A work frame with a plating rack rests across a tank. At the aisle end of its copper bar, this part sets the frame down over a tapered locator. Distances are from the locator's centre, across the tank.

- The locator is 70 mm across the tank and 60 mm along the line at its foot, 95 mm high, tapering 9° a side. It rises from the rim itself, through a base 92 × 82 mm and 6 mm high.
- The hoist sets the frame down up to 15 mm off centre.
- The bar is 20 mm wide and ends 48 mm inward. Its underside must be 16 mm above the rim, to lie level with the other end.
- Two M8 countersunk screws come up from below, 66 and 110 mm inward.
- It carries half of 100 kg, 0.49 kN.
- It is splashed and rinsed daily, and carries no current.
- 20 a year.

The base is 6 mm high and the bar must lie at 16 mm, so a flat plate 10 mm thick fills the gap. It is laser-cut from stainless steel 304 and passivated, since paint would soon be knocked off by the locator.

A window 78 × 68 mm is 4 mm a side larger than the locator's foot. The plate rests 6 mm higher, where the taper has taken off another 1 mm, so the play is 5 mm a side. The locator's tip is only 40 × 30 mm, so the window catches it up to 19 mm off centre, more than the 15 asked. Round the window the plate rests on a land 7 mm wide.

The outline is 185 × 110 mm and runs 123 mm inward under the bar. The screw heads are sunk in the underside, so nothing stands out below the plate.

Beside the window two strips 21 mm wide remain. Even if the plate touched only along its far edge, they would bend with 0.49 kN × 85 mm / (2 × 21 × 10² / 6) = 60 MPa.

The model, in CadQuery:

```python
"""Bar seat. Its window drops over a tank's locator."""

import cadquery as cq

CLEAR = {3: 3.4, 4: 4.5, 5: 5.5, 6: 6.6, 8: 9, 10: 11, 12: 13.5, 16: 18}
SINK = {5.5: 11.4, 6.6: 13.6, 9: 18.1}  # ISO 10642 heads
LOCATOR_X = 618
LOCATOR_W, LOCATOR_L, LOCATOR_PLAY = {-1: 50, 1: 70}, 60, 8  # the rear locator is the narrower, so that a frame seats one way round only
SEAT_T = 10
HORN_X = 526
HORN_T = 8
SOLE_L = 70
SOLE_BOLTS = 44
SOLE_X = HORN_X + HORN_T / 2

side = 1
width = 110
t = SEAT_T

window = (
    cq.Workplane("XY")
    .rect(LOCATOR_W[side] + LOCATOR_PLAY, LOCATOR_L + LOCATOR_PLAY)
    .extrude(t)
    .edges("|Z")
    .fillet(4)
)

seat = (
    cq.Workplane("XY", origin=(SOLE_X - SOLE_L / 2 - LOCATOR_X, 0, 0))
    .box(185, width, t, centered=(False, True, False))
    .edges("|Z")
    .fillet(10)
    .cut(window)
    .faces("<Z")
    .workplane(origin=(SOLE_X - LOCATOR_X, 0, 0))
    .rarray(SOLE_BOLTS, 1, 2, 1)
    .cskHole(CLEAR[8], SINK[CLEAR[8]], 90)
)

result = seat
```
